In a robotic mower the cutter motor sits in a round cup that is screwed up and down by hand to set the cutting height, and this fixed part is its nut. It stands on a flat ring, the datum, over four bosses for 4.2 mm screws on a 116 mm circle at 45 degrees to the x axis; the cup is 90 mm across and has a right-hand six-start thread of 45 mm lead, with ridges 2.5 mm high, 4.7 mm wide at the root and 2.2 mm at the crest, whose grooves, if run on downward, would cross the datum plane at 3.5 degrees and every 60 degrees on. At its lowest the cup's flange must come to rest 48.5 mm above the datum, and a turning skirt, 127 mm inside, then reaches down to 14.5 mm; the hand applies about 2 N m, the place is dry, and 4,000 are needed a year.

A full female thread would have to be unscrewed from its mould. Six short lugs, one in each groove, guide the cup as well, and two plain mould halves can meet in the bore on their plane. I mould it in glass-filled nylon, which is stiff and wears well.

The lugs sit 42.5 mm up, span 10 degrees each and clear the thread's flanks by 0.15 mm. Without friction, 2 N m on a 45 mm lead pushes with 280 N, or 47 N a lug. Over a root of about 8 × 5 mm that is roughly 1 MPa.

The bore clears the thread's crests by 0.3 mm at the lugs and opens away from them by 0.6 to 1 degree for release. The wall is about 3 mm, and its upper end, at 48.5 mm, is the cup's lower stop. A 128 mm flange takes the four screws. Eight outside ribs, which stand out 10 mm at the foot and less than 2 mm near the top, stiffen the tube and stay inside the skirt.

The part in build123d (millimetres):

```python
"""Drum. Heights count from the lawn, but CUP_TOP and THREAD_Z from the blades' underside. The datum, on which the drum stands, is at z = 100.5. The cup turns about the z axis."""

import math
from build123d import *

CLEAR = 4.5
CUT = 50
CUT_RANGE = (25, 60)
LEAD, STARTS = 45, 6  # height thread
GUARD_TURN = -30.5
CUP_D = 90
CUP_TOP = 124
THREAD_H, THREAD_ROOT, THREAD_CREST, THREAD_Z = 2.5, 4.7, 2.2, 80
DRUM_Z, DRUM_TOP, DRUM_WALL, DRUM_SCREW_R, NUT_Z, NUT_ARC = 100.5, CUT_RANGE[0] + CUP_TOP, 3, 58, 143, 10
DRUM_FLANGE_R = DRUM_SCREW_R + 6


def tan(degrees):
    return math.tan(math.radians(degrees))


def polar(radius, degrees):
    return radius * math.cos(math.radians(degrees)), radius * math.sin(math.radians(degrees))


def rectangle(width, length, radius, x=0, y=0):
    return [(x + i * width / 2, y + j * length / 2, radius) for i, j in ((1, -1), (1, 1), (-1, 1), (-1, -1))]


def corners(points):
    """Each corner of a closed outline with its radius and the directions that lead in and out."""
    spots = [Vector(p[0], p[1]) for p in points]
    for k, p in enumerate(points):
        yield spots[k], p[2] if len(p) > 2 else 0, (spots[k] - spots[k - 1]).normalized(), (spots[(k + 1) % len(spots)] - spots[k]).normalized()


def outline(points, plane=Plane.XY):
    """A face from corners (x, y) or (x, y, radius)."""
    ends = []
    for spot, radius, a, b in corners(points):
        half = math.radians(a.get_angle(b)) / 2
        leg = radius * math.tan(half)
        ends.append((spot - a * leg, radius and spot + (b - a).normalized() * (radius / math.cos(half) - radius), spot + b * leg))
    edges = []
    for k, (start, middle, end) in enumerate(ends):
        if isinstance(middle, Vector):
            edges.append(Edge.make_three_point_arc(start, middle, end))
        edges.append(Edge.make_line(end, ends[(k + 1) % len(ends)][0]))
    return plane * Face(Wire(edges))


def level(z):
    return Plane.XY.offset(z)


def turned(profile):
    """A profile (r, z) turned about z."""
    return Solid.revolve(outline(profile, Plane.XZ), 360, Axis.Z)


def drum_screws():
    return [polar(DRUM_SCREW_R, 45 + 90 * k) for k in range(4)]


TURN_PER_MM = 360 / LEAD


def nut_lug():
    """A short piece of the female thread, in the middle of a groove of the cup."""
    pitch, tip, back = LEAD / STARTS, CUP_D / 2 + 0.3, CUP_D / 2 + THREAD_H + 1.2
    half = lambda r: (pitch - THREAD_ROOT + (r - CUP_D / 2) * (THREAD_ROOT - THREAD_CREST) / THREAD_H) / 2 - 0.15
    section = outline([(tip, -half(tip)), (back, -half(back)), (back, half(back)), (tip, half(tip))], Plane.XZ).outer_wire()
    return Solid.make_loft([Pos(0, 0, NUT_Z + a / TURN_PER_MM) * Rot(0, 0, a) * section for a in (-NUT_ARC / 2, 0, NUT_ARC / 2)])


bore = CUP_D / 2 + THREAD_H + 0.3
foot, head = bore + (NUT_Z - DRUM_Z) * tan(0.6), bore + DRUM_WALL - 0.3
with BuildPart() as drum:
    add(turned([(foot, DRUM_Z), (DRUM_FLANGE_R, DRUM_Z), (DRUM_FLANGE_R, DRUM_Z + 3), (foot + DRUM_WALL, DRUM_Z + 3, 1.5), (head, DRUM_TOP), (bore + 0.1, DRUM_TOP), (bore, NUT_Z)]))
    with PolarLocations(0, 8, 22.5):
        add(Solid.make_loft([outline(rectangle(long, thick, 0, bore + 1.5 + long / 2, 0), level(z)).outer_wire() for z, long, thick in ((DRUM_Z + 1, 12, 2.4), (DRUM_TOP - 6, 3, 1.4))]))
    with PolarLocations(0, STARTS, GUARD_TURN + (NUT_Z - CUT - THREAD_Z) * TURN_PER_MM + 180 / STARTS):
        add(nut_lug())
    with Locations(*drum_screws()):
        Hole(CLEAR / 2)

result = drum.part
```
